The fixed core of a drone's outrunner motor carries the windings and both bearings, and passes up to 235 N of lift and 9 N m of torque into the arm. From z = 0 at its mounting face, on the shaft's axis, it stands in a round recess 82.1 mm across and 1.2 deep, held from below by four M4 screws at (±20, ±26.5); bearings of 28 x 8 mm lie at z = 0 to 8 and 23 to 31, the lower one pushed upward by the lift, and a stator of 36 mm bore at z = 13 to 29, with windings 62 to 91 mm across that reach down to z = 9. A rotating bell 104 mm across begins at z = 9.5, cooling air must get in from below, and a 20 x 8 mm plug passes 32 mm from the axis at +x. It works in spray and dust; 3,000 a year.

The air gap depends on stator and bearings sharing one axis, so I turn all three seats in one chucking, from 6061-T6. The bearing seats are 27.98 mm for a light press. Between them the bore narrows to 24 mm, and this shoulder takes the lift from the lower bearing. It also hides the lower seat from a plain boring bar, so that seat is cut with a back-boring bar, passed through the 24 mm bore from the tower's end.

The stator is bonded to a 35.94 mm tower and rests on a 42 mm shoulder. The bond has 1,810 mm2, so 9 N m shears it by only 0.28 MPa, and no key is needed.

Below the windings there is room for a disc 8 mm thick, which gives the M4 threads their length. It starts at 82 mm in the recess and flares to 100 mm under the bell. The flare lets me put 28 air slots outside the mounting seat, where their lower ends stay open. A 24 x 11 mm slot lets the plug through. Slots and screw holes are milled after turning.

The model, in build123d:

```python
"""Motor base. The mounting face, z = 0 in the brief, lies at z = 45 here."""

import math
from build123d import *

LEAD_IN = 0.4
POD_TOP = 45
MOTOR_SCREWS = [(x, y) for x in (-20, 20) for y in (-26.5, 26.5)]
BASE_D, BASE_LAND, BASE_RIM_D, BASE_RIM = 82, 1.5, 100, 53
VENTS, VENT_R, VENT_W = 28, (44, 46), 5
STATOR_Z = (58, 74)
TOWER_D = 36
STATOR_SEAT_D = 42
BEARING_D = 28
BEARING_W = 8
BEARING_Z = (45, 68)
TOWER_BORE = 24
BEARING_SEAT = BEARING_D - 0.02
PHASE_R = 32
PHASE_SLOT = (24, 11)
Z = Vector(0, 0, 1)


def outline(corners, plane=Plane.XY):
    """A face through corners (u, v) or (u, v, radius) on that plane."""
    points, ends = [Vector(*c[:2]) for c in corners], []
    for k, here in enumerate(points):
        back, on = (points[k - 1] - here).normalized(), (points[(k + 1) % len(points)] - here).normalized()
        radius, half = corners[k][2] if len(corners[k]) > 2 else 0, math.radians(back.get_angle(on)) / 2
        reach = radius / math.tan(half)
        ends.append((here + back * reach, here + (back + on).normalized() * radius * (1 / math.sin(half) - 1) if radius else None, here + on * reach))
    edges = []
    for k, (start, middle, end) in enumerate(ends):
        if (start - ends[k - 1][2]).length > 1e-5:
            edges.append(Edge.make_line(ends[k - 1][2], start))
        if middle:
            edges.append(Edge.make_three_point_arc(start, middle, end))
    face = Face(Wire(edges))
    return plane * (face if face.normal_at().Z > 0 else -face)


def rectangle(u, v, radius=0, plane=Plane.XY):
    return outline([(u[0], v[0], radius), (u[1], v[0], radius), (u[1], v[1], radius), (u[0], v[1], radius)], plane)


def both(size):
    return -size / 2, size / 2


def rod(at, along, d, length):
    return Solid.make_cylinder(d / 2, length, Plane(at, z_dir=along))


def holes(places, along, d, depth):
    add([rod(at, along, d, depth) for at in places], mode=Mode.SUBTRACT)


def turn(profile, mode=Mode.ADD):
    """Revolves corners (diameter, z) about Z."""
    revolve(outline([(c[0] / 2, *c[1:]) for c in profile], Plane.XZ), Axis.Z, mode=mode)


def along_z(plan, z, mode=Mode.ADD):
    extrude(Plane.XY.offset(z[0]) * plan, z[1] - z[0], dir=Z, mode=mode)


def phase_slot(grow=0):
    length, width = [size + 2 * grow for size in PHASE_SLOT]
    return rectangle((PHASE_R - width / 2, PHASE_R + width / 2), both(length), width / 2)


def base_profile():
    top, seat = BEARING_Z[1] + BEARING_W, TOWER_D - 0.06
    outside = [(BASE_D - 2 * LEAD_IN, POD_TOP), (BASE_D, POD_TOP + LEAD_IN), (BASE_D, POD_TOP + BASE_LAND), (BASE_RIM_D, BASE_RIM - 1), (BASE_RIM_D, BASE_RIM)]
    tower = [(STATOR_SEAT_D, BASE_RIM), (STATOR_SEAT_D, STATOR_Z[0]), (seat, STATOR_Z[0]), (seat, top - LEAD_IN), (seat - 2 * LEAD_IN, top)]
    bore = [(BEARING_SEAT + 2 * LEAD_IN, top), (BEARING_SEAT, top - LEAD_IN), (BEARING_SEAT, BEARING_Z[1]), (TOWER_BORE, BEARING_Z[1]), (TOWER_BORE, POD_TOP + BEARING_W),
            (BEARING_SEAT, POD_TOP + BEARING_W), (BEARING_SEAT, POD_TOP + LEAD_IN), (BEARING_SEAT + 2 * LEAD_IN, POD_TOP)]
    return outside + tower + bore


with BuildPart() as base:
    turn(base_profile())
    with BuildSketch(Plane.XY.offset(POD_TOP)):
        with PolarLocations(sum(VENT_R) / 2, VENTS):
            SlotCenterToCenter(VENT_R[1] - VENT_R[0], VENT_W)
    extrude(amount=BASE_RIM - POD_TOP, mode=Mode.SUBTRACT)
    holes([(*p, POD_TOP) for p in MOTOR_SCREWS], Z, 4, BASE_RIM)
    along_z(phase_slot(), (POD_TOP, BASE_RIM), Mode.SUBTRACT)

result = base.part
```
